A cable junction box on a robot's moving carriage needs its cover. The box is a channel 143 wide outside, 124 deep and 64 high inside, open at top, front and rear. One side is screwed to a 15 mm upright, whose top edge is level with the box's and has M4 threads 15 and 110 behind the front. From the upright's near face and the box's floor: a cable chain 76 wide and 40 high enters at the front, lying on the floor, centred at 47; two motor cables leave at the rear, at 108 and 28 up. Hoses pass through the upright near the front and need shielding for 55 mm beyond it. The cover must come off with all cables connected, and it rides at 1.5 m/s. 120 a year.

Since the cables stay in place, every opening has to be open at its lower edge. The lid is a U of 2 mm DC01 sheet, cut by laser and bent twice: a roof with a front and a rear wall that reach down to 1 mm above the floor, 3 mm clear of the box's edges.

The front wall has a cut-out 82 wide for the chain, 3 mm clear on each side. The rear wall has a slot 28 wide that runs up from its edge, so the lid lifts straight off over the motor cables. The roof extends across the upright's edge, where two M4 screws hold it. There the rear wall is trimmed away, because the upright runs on behind the box. The front wall passes before the upright and continues 55 mm as a flat shield for the hoses, its corners cut back and rounded.

CAD program (build123d, mm):

```python
"""Main junction lid.

x runs from the box toward the upright, y to the rear, z up. The upright's near face lies at x = -155, the box's front at y = -160 and its floor at z = 402.
"""

import math
from itertools import pairwise, product as combinations
from typing import NamedTuple
from build123d import *

UP = (0, 0, 1)
RIGHT = (1, 0, 0)
REAR = (0, 1, 0)
PITCH = {3: 0.5, 4: 0.7, 5: 0.8, 6: 1, 8: 1.25, 10: 1.5, 14: 2}  # ISO 261
CORE = {3: 2.5, 4: 3.3, 5: 4.2, 6: 5, 8: 6.8, 10: 8.5, 14: 12}
CLEARANCE = {3: 3.4, 4: 4.5, 5: 5.5, 6: 6.6, 8: 9, 10: 11, 14: 15.5}  # ISO 273
CLINCH_NUT = {4: (5.4, 7.9), 5: (6.4, 8.7)}  # hole in the sheet, body
SUNK_HEAD = 2.24  # ISO 10642, in diameters
SHEET = 2


class Guide(NamedTuple):
    """Profile rail and ball block to ISO 12090; rail_hole is the catalogue's hole for the rail's screws."""
    size: int
    rail_w: float
    rail_h: float
    height: float
    block_w: float
    block_l: float
    body_l: float
    gap: float
    across: float
    along: float
    block_screw: int
    block_thread: float
    rail_screw: int
    rail_screw_l: int
    rail_hole: float
    pocket_d: float
    pocket_h: float
    rail_kg_m: float
    block_g: int
    pitch: int = 60


GUIDE_20 = Guide(20, 20, 17.5, 30, 44, 78, 50, 4.6, 32, 36, 5, 7.5, 5, 20, 6, 9.5, 8.5, 2.21, 300)


class Drive(NamedTuple):
    """High-inertia servo motor with a 60 or 80 flange on a planetary reducer of size AE070 or AE090, with a DIN 6885 key.

    Heights count from the reducer's face. brake is the holding torque; rpm is the axis's top speed, of the motor's 5000.
    """
    watts: int
    torque: float
    frame: int
    motor_l: int
    motor_pilot: int
    motor_circle: int
    motor_shaft: int
    brake: float
    rpm: int
    ratio: int
    reducer_d: int
    reducer_l: int
    pilot: int
    bolt_circle: int
    screw: int
    shaft: int
    key: int
    shoulder: int
    shaft_l: int
    end_screw: int
    teeth_z: tuple
    motor_g: int
    reducer_g: int
    head: str = "Cap"

    @property
    def rotor_r(self):
        return 0.3 * self.frame

    @property
    def wheel_l(self):  # from the shaft's shoulder to the end washer
        return self.teeth_z[1] - self.shoulder


TRAVERSE_DRIVE = Drive(watts=750, torque=2.4, frame=80, motor_l=140, motor_pilot=70, motor_circle=90, motor_shaft=19, brake=0, rpm=4200, motor_g=2600,
                       ratio=10, reducer_d=90, reducer_l=85, pilot=68, bolt_circle=80, screw=6, reducer_g=3200,
                       shaft=22, key=6, shoulder=10, shaft_l=46, end_screw=8, teeth_z=(30, 53))
MAIN_DRIVE = TRAVERSE_DRIVE._replace(motor_l=170, brake=3.8, rpm=3000, teeth_z=(23, 47), motor_g=3400)


class Gearing(NamedTuple):
    """Pinion and square rack, 20 degree pressure angle."""
    module: float
    teeth: int
    rack: int
    rack_screw: int
    rack_screw_l: int

    @property
    def radius(self):
        return self.module * self.teeth / 2

    @property
    def step(self):
        return self.module * math.pi


MAIN_GEARING = Gearing(2, 24, 20, 5, 25)
RACK_SCREW_IN = 6
IDLER_OFFSET = 18
BELT_STANDOFF = 32  # from the face that carries the idler plate to the middle of the belt


class Chain(NamedTuple):
    """Cable chain: outer radius of its loop, and the lengths of its fixed and its moving run."""
    width: float
    height: float
    radius: float
    link: float
    fixed_run: float
    moving_run: float
    moving_seat: str  # the side of the last link that is screwed down
    screw_l: int = 6


MEMBER_Y = (-1515, 160)
CROSS_STROKE = 775
RAIL_COVER_OUT = 243
RAIL_COVER_IN = 160
RAIL_COVER_TOP = 182
PLATE_T = 15
UPRIGHT_FRONT = -160
REAR_GAP = 9
STAGE_NOSE_ROW = 6
ARM_CHAIN = Chain(75, 35, 138, 46, 675, 85, "outer")
JUNCTION_W = 143
JUNCTION_H = 64
JUNCTION_REAR = -36
JUNCTION_HOLE_Z = 28
JUNCTION_HOLE_IN = 35


class Arm(NamedTuple):
    """A carriage with its telescopic arm: the first stage runs on the upright, the second on the first."""
    name: str
    y: float
    turn: float
    cross: tuple
    stroke: float
    guide: Guide
    drive: Drive
    gearing: Gearing
    motor_z: float
    outer_blocks: tuple
    first_w: float
    first_y: tuple
    first_top: float
    first_wall: float
    rail_y: float
    second_w: float
    second_d: float
    second_z: tuple
    end_screw: int
    hose_out_z: float
    pulley_y: float
    idler_y: float
    chain: Chain
    tall_chain: Chain
    cover_y: float

    @property
    def inner(self):  # the first stage's face toward the second
        return -self.second_w / 2 - self.guide.height

    @property
    def outer(self):
        return self.inner - self.first_w

    @property
    def upright(self):  # the upright's face toward the first stage
        return self.outer - self.guide.height

    @property
    def rear(self):  # the rear edge of deck and upright
        return self.first_y[1] + REAR_GAP

    @property
    def rear_top(self):  # of the rear plate
        return self.outer_blocks[1] + 15

    @property
    def sensor_z(self):
        return self.motor_z - self.drive.reducer_d / 2 - 30

    @property
    def back_wall(self):  # of the first stage, which takes one of the cap's screws
        return 2 * self.end_screw

    @property
    def idler_x(self):
        return self.outer + self.first_w / 2 + IDLER_OFFSET

    @property
    def belt_y(self):
        return self.first_y[0] - BELT_STANDOFF

    @property
    def pitch_y(self):  # the rack's pitch line
        return self.first_y[0] + STAGE_NOSE_ROW + RACK_SCREW_IN - self.gearing.rack + self.gearing.module

    @property
    def junction_z(self):  # the floor on which the crosswise chain ends
        return RAIL_COVER_TOP + 2 * self.chain.radius - self.chain.height

    @property
    def side(self):  # the member along which its belt runs
        return -1 if self.turn else 1

    @property
    def cross_body(self):
        return f"{self.name.lower()} cross"

    @property
    def first_body(self):
        return f"{self.name.lower()} lift"

    @property
    def second_body(self):
        return f"{self.name.lower()} telescope"


MAIN = Arm(name="Main", y=-1025, turn=0, cross=(-100, CROSS_STROKE - 100), stroke=1200, guide=GUIDE_20, drive=MAIN_DRIVE, gearing=MAIN_GEARING,
           motor_z=352, outer_blocks=(120, 330), first_w=50, first_y=(-50, 50), first_top=1108, first_wall=8, rail_y=20,
           second_w=60, second_d=100, second_z=(-122, 1110), end_screw=6, hose_out_z=135, pulley_y=330, idler_y=-1315,
           chain=Chain(76, 40, 130, 46, 1500, 180, "inner"), tall_chain=ARM_CHAIN, cover_y=MEMBER_Y[0] + 1)


def level(z=0):
    """Sketch plane (x, y); it extrudes upward."""
    return Plane.XY.offset(z)


def side(x=0):
    """Sketch plane (y, z); it extrudes to the right."""
    return Plane.YZ.offset(x)


def front(y=0):
    """Sketch plane (x, z); it extrudes to the front."""
    return Plane.XZ.offset(-y)


def aim(at, z, x=None):
    """The place of a piece whose origin lies at a point, with its z and x along the given ways."""
    return Location(Plane(at, x or (REAR if abs(Vector(z).X) > 0.5 else RIGHT), z))


def point(place, *at):
    return (place * Pos(*at)).position


def heading(place, way):
    return point(place, *way) - place.position


def grid(*axes):
    """All points whose coordinates are taken from the given numbers or lists."""
    return list(combinations(*(axis if isinstance(axis, (tuple, list, range)) else (axis,) for axis in axes)))


def outline(plane, corners):
    """A polygon; a third number rounds that corner."""
    with BuildSketch(plane) as sketch:
        Polygon(*(corner[:2] for corner in corners), align=None)
        for a, b, radius in (corner for corner in corners if len(corner) > 2 and corner[2]):
            fillet(sketch.vertices().sort_by_distance((a, b, 0))[0], radius)
    return sketch.sketch


def rect(plane, across, along, radius=0):
    (a0, a1), (b0, b1) = sorted(across), sorted(along)
    return outline(plane, [(a0, b0, radius), (a1, b0, radius), (a1, b1, radius), (a0, b1, radius)])


def slots(plane, spots, length, width, angle=0):
    with BuildSketch(plane) as sketch:
        with Locations(*spots):
            SlotOverall(length, width, rotation=angle)
    return sketch.sketch


def bent(plane, path, thickness, radius=None):
    """Section of bent sheet; path follows one face, and the metal lies to its left."""
    radius = radius or thickness
    points = [Vector(p) for p in path]
    normals = [Vector(a.Y - b.Y, b.X - a.X).normalized() for a, b in pairwise(points)]
    face, back = [], []
    for p, before, after in zip(points, [normals[0], *normals], [*normals, normals[-1]]):
        turn = before.cross(after).Z
        radii = (0, 0) if abs(turn) < 1e-9 else (radius + thickness, radius) if turn > 0 else (radius, radius + thickness)
        q = p + (before + after) * (thickness / (1 + before.dot(after)))
        face.append((p.X, p.Y, radii[0]))
        back.append((q.X, q.Y, radii[1]))
    return outline(plane, face + back[::-1])


def tapped_hole(size, depth):
    """A thread of that depth, drilled two pitches deeper."""
    core, end = CORE[size] / 2, depth + 2 * PITCH[size]
    section = [(0, 0), (size / 2, 0), (size / 2, -depth), (core, -depth), (core, -end), (0, -end - core / math.tan(math.radians(59)))]
    return Solid.revolve(Face(Wire.make_polygon([(r, 0, z) for r, z in section])), 360, Axis.Z)


class Bolts(NamedTuple):
    """A screwed joint: the heads bear at spots and face along way; the thread takes hold grip further in."""
    way: tuple
    spots: list
    size: int
    length: int
    grip: float
    head: str = "Cap"

    def places(self, inward=0):
        return [aim(spot, self.way) * Pos(0, 0, -inward) for spot in self.spots]

    def moved(self, place):
        return self._replace(way=tuple(heading(place, self.way)), spots=[tuple(point(place, *spot)) for spot in self.spots])

    def holes(self, diameter=None):
        """The holes through what the screws clamp."""
        radius = (diameter or CLEARANCE[self.size]) / 2
        cutter = Solid.make_cylinder(radius, self.grip, Plane((0, 0, -self.grip)))
        if self.head == "Sunk":
            rim = SUNK_HEAD * self.size / 2
            cutter = cutter.fuse(Solid.make_cone(radius, rim, rim - radius, Plane((0, 0, radius - rim))))
        return [place * cutter for place in self.places()]

    def pockets(self, diameter, height):
        """Counterbores or access holes over the heads."""
        return [place * Solid.make_cylinder(diameter / 2, height) for place in self.places()]

    def threads(self, through=0):
        """The tapped holes, two pitches longer than the screws reach, or through a wall of that thickness."""
        return [place * tapped_hole(self.size, max(through, self.length - self.grip) + 2 * PITCH[self.size]) for place in self.places(self.grip)]

    def clinch_holes(self):
        return self.seats(CLINCH_NUT[self.size][0], SHEET)

    def seats(self, diameter, depth):
        """Plain holes beyond the grip, for clinch nuts, stand-offs or screws with nuts."""
        return [place * Solid.make_cylinder(diameter / 2, depth) for place in self.places(self.grip + depth)]


def junction_lid_bolts(arm):
    return Bolts(UP, grid(arm.upright - PLATE_T / 2, (-145, -50), arm.junction_z + JUNCTION_H + SHEET), 4, 10, SHEET, "Button")


CUT = Mode.SUBTRACT
arm = MAIN

right, roof, low = arm.upright - PLATE_T, arm.junction_z + JUNCTION_H + SHEET, arm.junction_z + 1
left, near, far = right - JUNCTION_W, UPRIGHT_FRONT - 2 * SHEET - 1, JUNCTION_REAR + 2 * SHEET + 1
with BuildPart() as part:
    extrude(bent(side(left), [(far, low), (far, roof), (near, roof), (near, low)], SHEET), JUNCTION_W + PLATE_T)
    extrude(rect(level(low), (right - 1, right + PLATE_T), (JUNCTION_REAR - 2, far)), JUNCTION_H + SHEET, mode=CUT)
    if arm is MAIN:  # the front wall runs on as a shield for the hoses
        extrude(outline(front(near + SHEET), [(arm.upright, low), (arm.upright + 55, low, 3), (arm.upright + 55, roof - 22, 3), (arm.upright + 40, roof - 8, 3), (arm.upright, roof - 8)]), SHEET)
        extrude(slots(front(far), [(left + JUNCTION_HOLE_IN, arm.junction_z)], 2 * JUNCTION_HOLE_Z + 28, 28, 90), SHEET, mode=CUT)  # it lifts off over the motor's cables
    extrude(rect(front(near + SHEET if arm is MAIN else far), (-RAIL_COVER_OUT, -RAIL_COVER_IN - 1), (low - 10, low + arm.chain.height + 3), 4), SHEET, mode=CUT)
    add(junction_lid_bolts(arm).holes(), mode=CUT)

result = part.part
```
